One hand steadies this compass by a thumb, up to 20 mm wide, through a swinging grip that also keeps the lid shut against a 4 N pull at its free edge. The grip turns 190 degrees on a 1.9 mm pin, 2.06 mm thick at one end, and bears on two round bosses with faces 23.5 mm apart, with 27.1 mm between the pin's heads; shut, it passes a lid nose 21.4 mm wide and rests on the lid 17.5 mm above the pin. Two studs of 1 mm radius, 7.8 mm above and 1.5 mm behind the pin's axis and centred 10.7 mm from the mid-plane, are there for it to catch on. It must stay where it is put, not rust and not be magnetic; 120,000 a year.

Grip, latch and friction all come from one springy wire, so there is no separate catch. Phosphor bronze of 2.2 mm is stiff enough to hold by, does not rust and is not magnetic.

The legs rise beside the nose and bend forward into a round bow that rests on the lid. The bow is 22.4 mm wide inside where its end curve begins, which admits the thumb.

The ends are flattened to 0.88 mm and pierced 2.2 mm for the pin. The loop is bent narrower than it sits, so these eyes pinch the bosses with an estimated 5 N and hold it at any angle. The pin's heads leave 0.9 mm beside each eye for springing out.

To open, each leg must spread 0.6 mm past its stud. This is estimated to hold 5 N at the lid's edge, and is to be tested.

The model, in FreeCAD:

```python
"""Thumb loop."""

from math import radians, sin, tan

import FreeCAD as App
import Part
from FreeCAD import Vector

PIN_Z = 10.5
LID_TOP = 27.75
CROWN_H = 0.25
LOOP_D, LOOP_BEND, LOOP_Y, LOOP_SPREAD = 2.2, 2.5, 12.2, 13.7
BOW_X, BOW_Y, BOW_REACH, BOW_TILT = 14.5, 12.3, 25.6, 4
LOOP_KINKS = (8.6, 13)
EYE_L = 5.2
EYE_HOLE = 2.2
LOOP_H, EYE_T, EYE_W = LID_TOP + CROWN_H + LOOP_D / 2 - PIN_Z, 0.4 * LOOP_D, 1.96 * LOOP_D


def rounded_leg(points, radius):
    """Edges of an open polyline with its corners rounded."""
    edges = []
    last = points[0]
    for before, corner, after in zip(points, points[1:], points[2:]):
        back = (before - corner).normalize()
        ahead = (after - corner).normalize()
        half = back.getAngle(ahead) / 2
        setback = radius / tan(half)
        arc_start = corner + back * setback
        arc_end = corner + ahead * setback
        arc_mid = corner + (back + ahead).normalize() * (radius / sin(half) - radius)
        edges.append(Part.LineSegment(last, arc_start).toShape())
        edges.append(Part.Arc(arc_start, arc_mid, arc_end).toShape())
        last = arc_end
    edges.append(Part.LineSegment(last, points[-1]).toShape())
    return edges


def loop_path(start=-EYE_L / 2):
    """Centre line of the thumb loop, from the near eye to the far one."""
    corner_z, bow_z = [LOOP_H + (BOW_REACH - x) * tan(radians(BOW_TILT)) for x in (0, BOW_X)]
    near, far = [
        [
            Vector(0, side * LOOP_Y, start),
            Vector(0, side * LOOP_Y, LOOP_KINKS[0]),
            Vector(0, side * LOOP_SPREAD, LOOP_KINKS[1]),
            Vector(0, side * LOOP_SPREAD, corner_z),
            Vector(-BOW_X, side * BOW_Y, bow_z),
        ]
        for side in (-1, 1)
    ]
    near_leg = rounded_leg(near, LOOP_BEND)
    # the bow leaves the near leg tangentially
    heading = near[-1] - near[-2]
    rise = BOW_Y * tan(heading.getAngle(Vector(0, 1, 0)) / 2)
    bow_mid = Vector(-BOW_X, 0, bow_z) + Vector(heading.x, 0, heading.z).normalize() * rise
    bow = Part.Arc(near[-1], bow_mid, far[-1]).toShape()
    far_leg = rounded_leg(far[::-1], LOOP_BEND)
    return Part.Wire(near_leg + [bow] + far_leg)


def slot_wire(y, z):
    """Outline of an eye, long along X."""
    r = EYE_T / 2
    x = EYE_W / 2 - r
    p1, p2 = Vector(-x, y + r, z), Vector(x, y + r, z)
    p3, p4 = Vector(x, y - r, z), Vector(-x, y - r, z)
    return Part.Wire([
        Part.LineSegment(p1, p2).toShape(),
        Part.Arc(p2, Vector(x + r, y, z), p3).toShape(),
        Part.LineSegment(p3, p4).toShape(),
        Part.Arc(p4, Vector(-x - r, y, z), p1).toShape(),
    ])


round_from = EYE_L / 2 + 1.2 * LOOP_D
profile = Part.Wire([Part.makeCircle(LOOP_D / 2, Vector(0, -LOOP_Y, round_from))])
loop = loop_path(round_from).makePipeShell([profile], True, False)
for y in (-LOOP_Y, LOOP_Y):
    eye = Part.Face(slot_wire(y, -EYE_L / 2)).extrude(Vector(0, 0, EYE_L))
    top = max(eye.Faces, key=lambda face: face.CenterOfMass.z)
    circle = Part.Wire([Part.makeCircle(LOOP_D / 2, Vector(0, y, round_from))])
    neck = Part.makeLoft([top.OuterWire, circle], True)
    loop = loop.fuse(eye.fuse(neck))
loop = loop.cut(
    Part.makeCylinder(EYE_HOLE / 2, 2 * LOOP_SPREAD, Vector(0, -LOOP_SPREAD, 0), Vector(0, 1, 0))
)

result = loop
Part.show(result)
```
